The eight contact springs of an RJ45 jack need something to hold them on the circuit board, through wave soldering and after. Take y from the jack's face, z up, x from the middle. The board is 1.0 thick with its underside at z 13.6, 12 wide here, and has two 1.0 holes at x ±5.0, y 5.8. The springs are 0.45 square wire, 1.02 apart. Their tails rise through the board alternately at y 6.2 and 9.7. From the tail's foot each runs forward, climbing 22 degrees, through z 12.8 at y 5.0; the longer ones must flex there. The tips lie at y 10.7 between housing ribs that reach z 9.0. A plug lifts them to z 9.5, with up to 2 N each, and they mustn't jump across. Free width is 12.4 above z 11.75 and 8.6 below. V-0, one per jack, 1,000,000 a year.

Solder heat comes first: this part is on the board when the tails cross the wave, so I use V-0 PBT with 30% glass. It is one piece, from a mould of two halves that part along z.

Two pegs of 1.1 press into the board's 1.0 holes, with chamfered ends to start them. The tails press into grooves 0.4 wide, 0.05 under the wire, and a rounded saddle seats each shorter spring's knee. The longer springs' knees hang about 0.5 below the body, which holds these springs by their tails alone. Where the longer springs pass forward, their grooves widen to 0.6 so that the wire moves freely.

To stop the tips from jumping, a keeper 8 wide hangs down at y 10.2 to 11.3. Its seven teeth point at the housing's ribs and end at z 9.3, about 0.3 above them. A 0.45 wire can't pass through that gap, even when a plug has lifted it clear of the ribs. The teeth are 1.0 high, with pointed ends that lead the wires in.

CAD program (FreeCAD, mm):

```python
"""Carrier."""

from math import cos, radians, sin
import FreeCAD as App
import Part
from FreeCAD import Vector

PLAY = 0.1
PITCH = 1.02
PINS = range(1, 9)
COMB_SLOT = 0.6
COMB_MOUTH = 0.9
WELL_Z = 7.6
BOARD_Z = 13.6
BOARD_T = 1.0
BOARD_W = (11.0, 12.0, 13.4)
LEAD_Z = 15.05
PEG_D = 1.1
PEGS = [(-5.0, 5.8), (5.0, 5.8)]
CARRIER_Y, CARRIER_Z, GROOVE_W, FREE_GROOVE_W = (5.0, 11.3), 12.1, 0.4, 0.6
KEEPER_W, KEEPER_Y, KEEPER_Z = 8.0, 10.2, (9.3, 9.6, 10.3)  # points, shoulders and roots of its teeth; a plug lifts the tips to z 9.5
WIRE = 0.45
BEND_R = 1.0
LEAN = 22
BOW = (2.7, 12.65)
TAILS_Y = (6.2, 9.7)
S = sin(radians(LEAN))
C = cos(radians(LEAN))
PIN_AT = {n: ((n - 4.5) * PITCH, TAILS_Y[1 - n % 2]) for n in PINS}


def mirrored(*half):
    """A half outline and its mirror image about u = 0."""
    return (*half, *((-u, v) for u, v in half[::-1]))


def back_leg(y, lift=0.0):
    """Height at y of a spring's back leg, or of a line that far over it."""
    return BOW[1] + (BEND_R + lift) / C - (y - BOW[0]) * S / C


def prism(points, along):
    """The outline through the points, extruded along a vector."""
    return Part.Face(Part.makePolygon([*points, points[0]])).extrude(along)


carrier = Part.makeBox(
    BOARD_W[1],
    CARRIER_Y[1] - CARRIER_Y[0],
    BOARD_Z - CARRIER_Z,
    Vector(-BOARD_W[1] / 2, CARRIER_Y[0], CARRIER_Z),
)
for x, y in PEGS:
    peg = Part.makeCylinder(PEG_D / 2, BOARD_T, Vector(x, y, BOARD_Z))
    rim = max(peg.Edges, key=lambda e: e.CenterOfMass.z)
    carrier = carrier.fuse(peg.makeChamfer(2 * PLAY, [rim]))

# The keeper's teeth hang over those of the housing's comb, nearer than a wire is thick, so that no tip can leave its slot
tooth = mirrored(*((-(PITCH - slot) / 2, z) for slot, z in zip((COMB_SLOT, COMB_SLOT, COMB_MOUTH), KEEPER_Z[::-1])))
teeth = [((n - 4) * PITCH + u, z) for n in PINS[:-1] for u, z in tooth]
outline = [
    (-KEEPER_W / 2, CARRIER_Z),
    (-KEEPER_W / 2, KEEPER_Z[-1]),
    *teeth,
    (KEEPER_W / 2, KEEPER_Z[-1]),
    (KEEPER_W / 2, CARRIER_Z),
]
keeper = prism([Vector(x, KEEPER_Y, z) for x, z in outline], Vector(0, CARRIER_Y[1] - KEEPER_Y, 0))
carrier = carrier.fuse(keeper).removeSplitter()

# Each spring's tail is pressed into a groove; its saddle seats a short spring's knee, while a long one's hangs below the body
half, front = GROOVE_W / 2, CARRIER_Y[0]
for x, y in PIN_AT.values():
    knee = (y - half, back_leg(y - half, half))
    outline = [
        (BOW[0], WELL_Z),
        (y + half, WELL_Z),
        (y + half, LEAD_Z),
        (y - half, LEAD_Z),
        knee,
        (BOW[0], back_leg(BOW[0], half)),
    ]
    groove = prism([Vector(x - half, v, z) for v, z in outline], Vector(GROOVE_W, 0, 0))
    bend = min(groove.Edges, key=lambda e: e.CenterOfMass.distanceToPoint(Vector(x, *knee)))
    carrier = carrier.cut(groove.makeFillet(BEND_R - half, [bend]))

# A long spring's back leg moves freely in a wider one
for n in PINS[1::2]:
    x = PIN_AT[n][0] - FREE_GROOVE_W / 2
    outline = [(front, WELL_Z), *((y, back_leg(y, WIRE)) for y in (front, TAILS_Y[1]))]
    free_groove = prism([Vector(x, y, z) for y, z in outline], Vector(FREE_GROOVE_W, 0, 0))
    carrier = carrier.cut(free_groove)

result = carrier.removeSplitter()
Part.show(result)
```
